Design the front cover of a pool lift's removable battery; 2,000 a year. It closes a rear shell on an outline 120 mm wide and 204 mm high, with 6 mm corners and a top arched to a 300 mm radius. The shell's lip is 1.4 mm thick and stands 2.5 mm forward of the seam, set in 1.6 mm from the outline. Four 4.2 × 16 mm tapping screws come through the shell from behind, 32 mm in front of the seam, at 88 × 175 mm spacing, the lower pair 12.5 mm above the bottom edge. Two lead-acid blocks, each 99 mm wide, 79 mm high and 56 mm deep, are stacked with their backs 2.5 mm behind the seam, and foam pushes them forward. They must not shift when the battery is carried or set down. A label, 68 × 114 mm, goes on the front. Expect sun, rain and wet hands.

The blocks fill most of this cover, so their size sets its depth: 62 mm at the middle. The front is curved to a 230 mm radius, and the blocks' front edges just meet the inside of that curve, where the foam holds them. Short ribs, 2 mm thick, surround the stack, with 0.7 mm of play at each side and 1.4 mm above and below, and stop it from sliding further.

ASA is the choice for sunlight, injection moulded with 3 mm walls and 1 degree of draft so that the deep cover releases. Four bosses rise from the front wall to meet the screws, with 3.5 mm pilot holes 22.5 mm deep.

A rebate inside the rim takes the shell's lip with 0.15 mm of play and leaves 1.45 mm of wall outside it, which covers the joint against rain. The label lies in a recess 0.4 mm deep, so its edges are less likely to be picked off. The recess measures 69 × 115 mm, which leaves 0.5 mm round the label; in one of exactly the label's size, a label set slightly off would ride up on the edge.

CAD program (FreeCAD, mm):

```python
"""Battery front."""

from math import asin, degrees, radians, sqrt, tan

import FreeCAD as App
import Part
from FreeCAD import Vector

CASE_W = 120
CASE_R = 6
CASE_WALL = 3
CASE_FRONT = 62
CROWN_R = 230
DRAFT = 1
PACK_H = 200
ARCH = 4
ARCH_R = 300
LABEL_W = 68
LABEL_DEEP = 0.4
LABEL_PLAY = 0.5
PACK_LABEL = (-19, 114)
LIP_T = 1.4
LIP_H = 2.5
LIP_PLAY = 0.15
BEAD_GAP = 1.6
WELL_X = 44
WELL_IN = 12.5
WELL_Z = 32
CELL = (99, 79, 56)
CELL_RIB_X = 30
CELL_PLAY = 0.7


def post(d, z0, z1, draft=0.5):
    """A moulded boss, or the pin that cores one: d across at z0, drafted toward z1."""
    h = abs(z1 - z0)
    return Part.makeCone(
        d / 2, d / 2 - h * tan(radians(draft)), h, Vector(0, 0, z0), Vector(0, 0, z1 - z0)
    )


def grid(solid, dx, dy):
    """Four copies, dx and dy apart, centred on the origin."""
    return Part.makeCompound(
        [solid.translated(Vector(x, y, 0)) for x in (-dx / 2, dx / 2) for y in (-dy / 2, dy / 2)]
    )


def wells(solid):
    return grid(solid, 2 * WELL_X, PACK_H - 2 * WELL_IN)


def case_outline(inset=0):
    """The battery's top is arched."""
    up = Vector(0, 0, 1)
    r = CASE_R - inset
    # centres of the corners and of the arch
    x = CASE_W / 2 - CASE_R
    arch_y = PACK_H / 2 + ARCH - ARCH_R
    y0 = CASE_R - PACK_H / 2
    y1 = arch_y + sqrt((ARCH_R - CASE_R) ** 2 - x**2)
    a = degrees(asin(x / (ARCH_R - CASE_R)))
    return Part.Wire([
        Part.makeCircle(ARCH_R - inset, Vector(0, arch_y, 0), up, 90 - a, 90 + a),
        Part.makeCircle(r, Vector(-x, y1, 0), up, 90 + a, 180),
        Part.makeLine(Vector(-x - r, y1, 0), Vector(-x - r, y0, 0)),
        Part.makeCircle(r, Vector(-x, y0, 0), up, 180, 270),
        Part.makeLine(Vector(-x, y0 - r, 0), Vector(x, y0 - r, 0)),
        Part.makeCircle(r, Vector(x, y0, 0), up, 270, 360),
        Part.makeLine(Vector(x + r, y0, 0), Vector(x + r, y1, 0)),
        Part.makeCircle(r, Vector(x, y1, 0), up, 0, 90 - a),
    ])


def case_prism(inset, h):
    """The outline raised to h, drafted inward."""
    top = case_outline(inset + h * tan(radians(DRAFT))).translated(Vector(0, 0, h))
    return Part.makeLoft([case_outline(inset), top], True, True)


def crown(inset):
    cylinder = Part.makeCylinder(CROWN_R - inset, 2 * PACK_H)
    cylinder.Placement = App.Placement(
        Vector(0, PACK_H, CASE_FRONT - CROWN_R), App.Rotation(Vector(1, 0, 0), 90)
    )
    return cylinder


def front_body(inset=0):
    body = case_prism(inset, CASE_FRONT + 1).common(crown(inset)).Solids[0]
    top = max(body.Faces, key=lambda f: f.CenterOfMass.z)
    return body.makeFillet(4 - inset, top.Edges)


label_w = LABEL_W + 2 * LABEL_PLAY
label_h = PACK_LABEL[1] + 2 * LABEL_PLAY
label = Part.makeBox(
    label_w, label_h, CASE_FRONT + 1, Vector(-label_w / 2, PACK_LABEL[0] - label_h / 2, 0)
)
upright = [e for e in label.Edges if abs(e.tangentAt(e.FirstParameter).z) > 0.9]
label = label.makeFillet(2, upright).cut(crown(LABEL_DEEP))

cavity = front_body(CASE_WALL).cut(wells(post(9.8, CASE_FRONT, WELL_Z)))  # screw bosses

# ribs round the cells
slim = 18 * tan(radians(0.5))
rib = Part.makeLoft(
    [
        Part.makePlane(
            2 - 2 * slim, 30 - 2 * slim, Vector(slim - 1, slim - 15, CASE_FRONT - 18)
        ).OuterWire,
        Part.makePlane(2, 30, Vector(-1, -15, CASE_FRONT)).OuterWire,
    ],
    True,
    True,
)
for pitch in ((CELL[0] + 2 * CELL_PLAY + 2, CELL[1]), (CELL_RIB_X, 2 * (CELL[1] + 2 * CELL_PLAY) + 30)):
    cavity = cavity.cut(grid(rib, *pitch))

# rebate for the back's lip
rebate = case_prism(CASE_WALL - LIP_T - LIP_PLAY, LIP_H + BEAD_GAP)

result = (
    front_body()
    .cut(label)
    .cut(cavity)
    .cut(wells(post(3.5, WELL_Z, WELL_Z + 22.5)))
    .cut(rebate)
)
Part.show(result)
```
